Design the rear housing of a 55 mm square servo motor, 37 mm long. Millimetres, rearward from its front seam; x and y from the axis, y up.

- Front: bore 50, 4.5 deep; O-ring 48 x 1; M3 threads (±21.8, ±17); 3 mm dowel, radius 27.8, 240°.
- Brake, 45 across, seated at 3: spigot 22.96 x 2; M3 threads, radius 19.8, 120/210/330°.
- Bearing 10 x 26 x 8 from 6.7; retainer screws M2.5 (0, ±17).
- Leads at radius 20.4: ducts 10 x 4 at 240° and 300°, socket 7 x 4 at 60°.
- Encoder, 36 across, from 23.5; support screws M2.5 (±21, 0) at 13.5.
- Earth screw M3 (19, 9) at 10.5.
- Cover at 37: M2.5 (±17, ±22.5).
- Top, y = 27.5: two cable outlets, 25.7 square, pilots 15.8, at x ±14.1, 19.7 back; M3 on 19.8 squares, 4 deep.

Loads: 1.5 Nm braking, 25 N at the bearing. Dustproof. 3,000 yearly.

So many bosses at different heights would mean long milling from solid, so this is a die casting in A380. Two diagonal slides form the outside, which therefore needs no draft along the axis. Spigot, brake seat and shaft hole are turned in one chucking, and the bearing seat is bored true to that hole.

A wall from 3 to 6.5 mm carries the brake in front and the bearing's hub behind. One 23 mm bore centres the brake and forms the bearing's shoulder. The hub ends at 14.5 mm, so the bearing stands 0.2 mm proud and its retainer always clamps it. Three windows give the leads 0.6 mm of play.

The side walls are 2.5 mm, but the top is 5 mm for the outlets. Their tap drills go 5.75 mm deep, so two ribs and a 6 mm corner radius back them up and keep the holes blind against dust. The upper outside corners have only 1.5 mm radius, which widens the pad.

The four M3 screws at the front seam pass outside the O-ring, and their holes open into the encoder's room. Dry heads would leave dust a way in from the seam, so these screws go in with medium thread locker, on their threads and in a full ring under each head. Whoever opens this seam must clean the seats and apply it afresh.

The model, in CadQuery:

```python
"""Rear housing."""

import cadquery as cq
from math import atan2, cos, degrees, hypot, radians, sin, tan

SQUARE, CORNER_R = 55, 4.5
HALF = SQUARE / 2
REAR_HOUSING_AT = 130
GASKET_AT = 167
LEAD_IN, EDGE = 0.5, 0.3  # chamfers on fits, and on other edges
SCREWS = {2.5: (4.5, 2.5, 2, 0.45, 2.9, 5), 3: (5.5, 3, 2.5, 0.5, 3.4, 6)}
PITCH, CLEAR, COUNTERBORE = ({d: row[k] for d, row in SCREWS.items()} for k in (3, 4, 5))
BIG, SMALL = 3, 2.5
BORE_D = 50
SPIGOT_PLAY = 0.05
SPIGOT_L = 4
PASSAGE_D = 46
SPIGOT_D = BORE_D - SPIGOT_PLAY
SEAL_GROOVE_D = 48.4
SEAL_GROOVE_W = 1.5
SEAL_LAND = 1.2
DOWEL_HOLE_L = 4.5
DOWEL_SLIP_D = 3.2
DOWEL_R = 27.8
DOWEL_ANGLE = 240
TIE_X = 21.8
TIE_Y = 17
TIE_GRIP = 6
REAR_L, PAD_CORNER_R, PAD_STOCK = GASKET_AT - REAR_HOUSING_AT, 1.5, 0.3
BRAKE_SEAT_Z, FLOOR_Z, HUB_Z, REAR_HUB_D = 3, 6.5, 14.5, 32
WALL, PAD_WALL, ROOM_R, CORE_DRAFT = 2.5, 5, 3, 2
PAD_RIB_W, PAD_RIB_Y, PAD_FILLET_R = 5, 23.2, 6  # keep the connectors' screw holes blind
BOSS_R, RETAINER_SCREW_R, WINDOW_L, SHOULDER_D = 3, 17, 4.5, 23  # the rear bearing's shoulder, whose bore also centres the brake
WING_Z, WING_SCREW_X = 13.5, 21
EARTH_SPOT, EARTH_Z = (19, 9), 10.5
COVER_SCREW_X, COVER_SCREW_Y, COVER_TAP_L, COVER_LUG_W = 17, 22.5, 6.5, 5.6
WIRE_HOLE_D, WIRE_HOLE_L = 16, 9
COVER_DRAFT = 1
SWIVEL_AT = 149.7
SWIVEL_X = 14.1
BASE_HOLES = 19.8
BASE_FOOT = 2
BASE_SCREW_L = 6
DUCT_R = 20.4
PHASE_DUCT = 300
THERMAL_DUCT = 240
DUCT_W = 10
DUCT_T = 4
DUCT_PLAY = 0.6
BRAKE_JACK = 60
BRAKE_JACK_W = 7
REAR_BEARING = (10, 26, 8, 15.1, 15.7)
BEARING_PLAY = 0.01
BEARING_PROUD = 0.2  # more than the bearing's width varies, so that the retainer always clamps it
SHOULDER_Z = HUB_Z + BEARING_PROUD - REAR_BEARING[2]
MOUNT_R = 19.8
MOUNT_ANGLES = (120, 210, 330)


def polar(r, angle):
    return (r * cos(radians(angle)), r * sin(radians(angle)))


def circle_of(r, count, first=0):
    return [polar(r, first + 360 * k / count) for k in range(count)]


def corners(x, y):
    return [(x, y), (-x, y), (-x, -y), (x, -y)]


DOWEL_SPOT = polar(DOWEL_R, DOWEL_ANGLE)
TIE_SPOTS, COVER_SPOTS = corners(TIE_X, TIE_Y), corners(COVER_SCREW_X, COVER_SCREW_Y)
MOUNT_SPOTS = [polar(MOUNT_R, angle) for angle in MOUNT_ANGLES]
RETAINER_SPOTS = circle_of(RETAINER_SCREW_R, 2, 90)
WING_SPOTS = circle_of(WING_SCREW_X, 2)
DUCTS = (PHASE_DUCT, THERMAL_DUCT)
WINDOWS = [*[(angle, DUCT_W + DUCT_PLAY) for angle in DUCTS], (BRAKE_JACK, BRAKE_JACK_W + DUCT_PLAY)]  # angle and width
BASE_SPOTS = corners(BASE_HOLES / 2, BASE_HOLES / 2)
PAD_SPOTS = [(side * SWIVEL_X, SWIVEL_AT - REAR_HOUSING_AT) for side in (1, -1)]  # x and z
PAD_SCREW_SPOTS = [(x + dx, z + dz) for x, z in PAD_SPOTS for dx, dz in BASE_SPOTS]
PAD_TAP_L = BASE_SCREW_L - BASE_FOOT + 1.5 * PITCH[BIG]


def turned(*points):
    """A half section through (diameter, z) points, revolved about z."""
    section = cq.Workplane("XZ").polyline([(d / 2, z) for d, z in points]).close()
    return section.revolve(360, (0, 0, 0), (0, 1, 0))


def holes(spots, d, start, end):
    """Plain holes along z between two levels."""
    return cq.Workplane("XY", origin=(0, 0, start)).pushPoints(spots).circle(d / 2).extrude(end - start)


def drill_depth(d, thread_l):
    """How deep the tap drill's full diameter goes under a blind thread."""
    return thread_l + 2 * PITCH[d]


def tapped(plane, spots, d, thread_l):
    """Blind tapped holes from a workplane, along its normal (thread_l > 0) or against it."""
    way, core = (1 if thread_l > 0 else -1), d - PITCH[d]
    thread = plane.pushPoints(spots).circle(d / 2).extrude(thread_l)
    drill = plane.pushPoints(spots).circle(core / 2).extrude(way * drill_depth(d, abs(thread_l)))
    return thread.union(drill)


def post(spot, r, foot, top, draft=CORE_DRAFT):
    """A cast boss of radius r at its top."""
    wide = r + (top - foot) * tan(radians(draft))
    return cq.Workplane("XY", origin=(0, 0, foot)).moveTo(*spot).circle(wide).extrude(top - foot, taper=draft)


def rib(start, end, width, foot, top, draft=CORE_DRAFT):
    """A cast rib with round ends, between two spots; width is at its top."""
    dx, dy = end[0] - start[0], end[1] - start[1]
    wide = width + 2 * (top - foot) * tan(radians(draft))
    return (
        cq.Workplane("XY", origin=(0, 0, foot))
        .moveTo((start[0] + end[0]) / 2, (start[1] + end[1]) / 2)
        .slot2D(hypot(dx, dy) + wide, wide, degrees(atan2(dy, dx)))
        .extrude(top - foot, taper=draft)
    )


def encoder_room():
    """The cored room of the rear housing, less its hub, bosses and ribs."""
    inner, pad, under = HALF - WALL, HALF - PAD_WALL, FLOOR_Z - 1
    mouth = (
        cq.Sketch()
        .push([(0, (pad - inner) / 2)])
        .rect(2 * inner, inner + pad)
        .reset()
        .vertices("<Y")
        .fillet(ROOM_R)
        .reset()
        .vertices(">Y")
        .fillet(PAD_FILLET_R)
        .reset()
    )
    room = (
        cq.Workplane("XY", origin=(0, 0, REAR_L + 1))
        .placeSketch(mouth)
        .extrude(FLOOR_Z - REAR_L - 1, taper=CORE_DRAFT)
        .faces("<Z")
        .edges()
        .fillet(0.5)
    )
    room = room.cut(post((0, 0), REAR_HUB_D / 2, under, HUB_Z))
    for spot in RETAINER_SPOTS:
        room = room.cut(post(spot, BOSS_R, under, HUB_Z))
    for x, y in COVER_SPOTS:
        room = room.cut(rib((x, y), (x, y * 1.2), COVER_LUG_W, under, REAR_L + 2, COVER_DRAFT))
    for x in (SWIVEL_X - BASE_HOLES / 2, BASE_HOLES / 2 - SWIVEL_X):
        room = room.cut(rib((x, PAD_RIB_Y), (x, HALF), PAD_RIB_W, under, REAR_L + 2, COVER_DRAFT))
    for x, y in WING_SPOTS:
        room = room.cut(rib((x * 0.7, y), (x * 1.2, y), 2 * BOSS_R - 1, under, WING_Z))
    for side in (1, -1):
        room = room.cut(rib((0, side * REAR_HUB_D / 2), (0, side * HALF), WALL + 1, under, WING_Z))
    return room.cut(post(EARTH_SPOT, BOSS_R, under, EARTH_Z))


REAR_SEAT_D = REAR_BEARING[1] + BEARING_PLAY
PAD = cq.Workplane("XZ", origin=(0, HALF, 0))  # its y runs along the piece's z

# the rear housing as cast: tight upper corners widen the connectors' pad, which has stock
housing = (
    cq.Workplane("XY")
    .center(0, PAD_STOCK / 2)
    .rect(SQUARE, SQUARE + PAD_STOCK)
    .extrude(REAR_L)
    .edges("|Z and <Y")
    .fillet(CORNER_R)
    .edges("|Z and >Y")
    .fillet(PAD_CORNER_R)
)
housing = housing.cut(PAD.rect(2 * SQUARE, 4 * REAR_L).extrude(-2 * PAD_STOCK))  # the pad is faced
housing = housing.cut(encoder_room())

# the spigot, with its O-ring's groove
housing = housing.union(
    turned(
        (0, 0),
        (SPIGOT_D, 0),
        (SPIGOT_D, -SEAL_LAND),
        (SEAL_GROOVE_D, -SEAL_LAND),
        (SEAL_GROOVE_D, -SEAL_LAND - SEAL_GROOVE_W),
        (SPIGOT_D, -SEAL_LAND - SEAL_GROOVE_W),
        (SPIGOT_D, LEAD_IN - SPIGOT_L),
        (SPIGOT_D - 2 * LEAD_IN, -SPIGOT_L),
        (0, -SPIGOT_L),
    )
)

# the bore, from the brake's passage to the bearing's seat
housing = housing.cut(
    turned(
        (0, -SPIGOT_L),
        (PASSAGE_D + 2 * EDGE, -SPIGOT_L),
        (PASSAGE_D, EDGE - SPIGOT_L),
        (PASSAGE_D, BRAKE_SEAT_Z),
        (SHOULDER_D + 2 * EDGE, BRAKE_SEAT_Z),
        (SHOULDER_D, BRAKE_SEAT_Z + EDGE),
        (SHOULDER_D, SHOULDER_Z),
        (REAR_SEAT_D, SHOULDER_Z),
        (REAR_SEAT_D, HUB_Z - EDGE),
        (REAR_SEAT_D + 2 * EDGE, HUB_Z),
        (0, HUB_Z),
    )
)

for angle, width in WINDOWS:
    housing = housing.cut(
        cq.Workplane("XY", origin=(0, 0, BRAKE_SEAT_Z))
        .moveTo(*polar(DUCT_R, angle))
        .slot2D(width, DUCT_T + DUCT_PLAY, angle + 90)
        .extrude(WINDOW_L)
    )

housing = (
    housing.cut(holes(TIE_SPOTS + MOUNT_SPOTS, CLEAR[BIG], 0, TIE_GRIP))
    .cut(holes(TIE_SPOTS + MOUNT_SPOTS, COUNTERBORE[BIG], TIE_GRIP, REAR_L))  # thread locker seals under the heads at TIE_SPOTS, outside the O-ring
    .cut(holes(RETAINER_SPOTS, SMALL, BRAKE_SEAT_Z, HUB_Z))
    .cut(holes(WING_SPOTS, SMALL, BRAKE_SEAT_Z, WING_Z))
    .cut(holes([EARTH_SPOT], BIG, BRAKE_SEAT_Z, EARTH_Z))
    .cut(tapped(cq.Workplane("XY", origin=(0, 0, REAR_L)), COVER_SPOTS, SMALL, -COVER_TAP_L))
    .cut(holes([DOWEL_SPOT], DOWEL_SLIP_D, 0, DOWEL_HOLE_L))
    .cut(tapped(PAD, PAD_SCREW_SPOTS, BIG, PAD_TAP_L))
    .cut(PAD.pushPoints(PAD_SPOTS).circle(WIRE_HOLE_D / 2).extrude(WIRE_HOLE_L))
)

result = housing
```
